A lever locks each folding arm of a drone. So that a knock cannot open it, a small catch slides inside the lever and hooks behind a fixed ledge. Design the sliding piece. Measure along its bore from the thumb peg's axis, with the catch engaged.

- Bore in the lever: 5.1 mm, with its mouth 5.5 mm in front of the peg.
- The peg is a 3 mm dowel, square to the bore, held tight in the piece, and stands out on the ledge's side. Its slot allows 3 mm of travel.
- The ledge ends 9.5 mm in front of the peg, and its holding face lies 2.6 mm from the bore's axis.
- A spring of 4.8 mm outside diameter pushes from behind, starting 4 mm behind the peg.
- Shutting the lever must push the catch back by itself.
- Snagging on the tail may load it with some 250 N sideways.

Outdoor use; 1,200 a year.

The bore asks for a plain 5 mm round, and ground 303 bar already has that size and finish, so the piece is only sawn and drilled. It is 16 mm long, from 12 mm in front of the peg to 4 mm behind it, where the square end meets the spring.

The front is mitred at 45 degrees. The long side of the mitre faces the ledge and reaches 2.5 mm behind it, with a straight flank that cannot cam out. The slope faces the other way, so it meets the ledge first as the lever shuts and drives the catch back. The 3 mm of travel clears the 2.5 mm of hook.

A snag of 250 N acts at the middle of the hook, 5.25 mm outside the bore's mouth, and bends the round there with some 110 MPa, which 303 stands. The peg's hole is reamed to 2.98 mm for a press fit and leaves 1 mm on each side. The peg takes only a thumb's push, but the snag bends this section too: the moment fades from 1,310 N mm at the mouth to nothing at the square end, 9.5 mm further back, and is still 550 N mm at the hole. On the 2.4 mm³ of section modulus left there, that makes some 230 MPa. Annealed 303 yields at about 240 MPa, which is too close, so the bar is ordered cold-drawn, with a yield strength of at least 400 MPa.

The model, in FreeCAD:

```python
"""Safety bolt. Along x from its peg; the ledge pushes it back by its bevel as the lever shuts."""

import math
import FreeCAD as App
import Part
from FreeCAD import Vector


def tan(angle):
    return math.tan(math.radians(angle))


SAFETY_D = 5
SAFETY_TIP = 31.5
SAFETY_PEG_X = 43.5
SAFETY_END = 47.5
SAFETY_BEVEL = 45
SAFETY_PEG = (3, 10)

SAFETY_NOSE = SAFETY_TIP - SAFETY_PEG_X + SAFETY_D / 2 * tan(SAFETY_BEVEL)  # where the bevel crosses the bolt's axis

catch = Part.makeCylinder(
    SAFETY_D / 2,
    SAFETY_END - SAFETY_TIP + 1,
    Vector(SAFETY_TIP - SAFETY_PEG_X - 1, 0, 0),
    Vector(1, 0, 0),
)

run = SAFETY_D * tan(SAFETY_BEVEL)
wedge = Part.Face(Part.makePolygon([
    Vector(SAFETY_NOSE - run, -SAFETY_D, -SAFETY_D),
    Vector(SAFETY_NOSE + run, SAFETY_D, -SAFETY_D),
    Vector(SAFETY_NOSE - run, SAFETY_D, -SAFETY_D),
    Vector(SAFETY_NOSE - run, -SAFETY_D, -SAFETY_D),
])).extrude(Vector(0, 0, 2 * SAFETY_D))
catch = catch.cut(wedge)

peg_hole = Part.makeCylinder(
    (SAFETY_PEG[0] - 0.02) / 2, SAFETY_D + 2, Vector(0, -SAFETY_D / 2 - 1, 0), Vector(0, 1, 0)
)
catch = catch.cut(peg_hole)

result = catch
Part.show(result)
```
